Two gears of a toy reducer each run loose on a fixed pin of this kind, pressed into a plastic base from one side.

- The gears are 8.3 and 6.5 mm long, with bores of 1.56 mm that open to 1.96 at the ends. Each needs 0.2 mm of float at both ends, and the pin must keep it from coming off.
- The blind holes are 3.8 mm deep for the longer gear and 5.6 for the shorter. Both are 1.49 mm across, narrowing to 1.19 for the last 1.7 mm.
- The pin passes through the gear before it enters the hole, and must not score the bore.
- Teeth of a neighbouring gear pass 1.7 mm from the pin's centre.
- Worst load: 9.5 N across the pin, 5.5 mm out from the hole's mouth.
- The outer end can be touched, and must not be sharp or rust.
- 400,000 a year.

Both places add up to the same length: 8.3 + 0.4 + 3.8 and 6.5 + 0.4 + 5.6 are each 12.5 mm, so one pin serves both. It stops on the hole's floor, and its head then sets the gear's float.

The journal is 1.5 mm. Just inside the hole's mouth the bending stress is 9.5 x 5.8 / 0.33 = about 167 MPa, half the yield of the drawn wire. The last 2.2 mm steps down to 1.2 mm. That tip is knurled to grip the plastic, and passes the gear's bore without touching it. The program draws it plain: the knurl must be rolled to 1.28 mm over its crests, which then bite 0.09 mm in the 1.19 mm hole.

The head is 2.4 mm across. It covers the bore's widened mouth and stays clear of the passing teeth, and its edge is rounded. One blow on cut wire forms it, which is cheap at this number, and nickel plating keeps off rust.

CAD program (CadQuery, mm):

```python
"""Long pin."""

import cadquery as cq

PIN = (1.5, 1.2)
PIN_TIP_L, PIN_STEP_L, PIN_POINT = 2.2, 0.25, 0.2
PIN_HEAD_OUT, PIN_HEAD_H, PIN_HEAD_R = 0.45, 0.45, 0.3  # it covers the bore's lead-in
LONG_PIN_L = 12.5


def pin_shank(pin, length):
    """(r, z) from the middle of the tip up to the head."""
    r, tip, step = pin[0] / 2, pin[1] / 2, PIN_TIP_L - length
    return [(0, -length), (tip - PIN_POINT, -length), (tip, PIN_POINT - length), (tip, step - PIN_STEP_L), (r, step), (r, 0)]


pin = PIN
length = LONG_PIN_L

head = cq.Workplane("XY").circle(pin[0] / 2 + PIN_HEAD_OUT).extrude(PIN_HEAD_H)

rod = (
    cq.Workplane("XZ")
    .polyline(pin_shank(pin, length) + [(0, 0)])
    .close()
    .revolve(360, (0, 0, 0), (0, 1, 0))
    .union(head)
    .faces(">Z")
    .edges()
    .fillet(PIN_HEAD_R)
)

result = rod
```
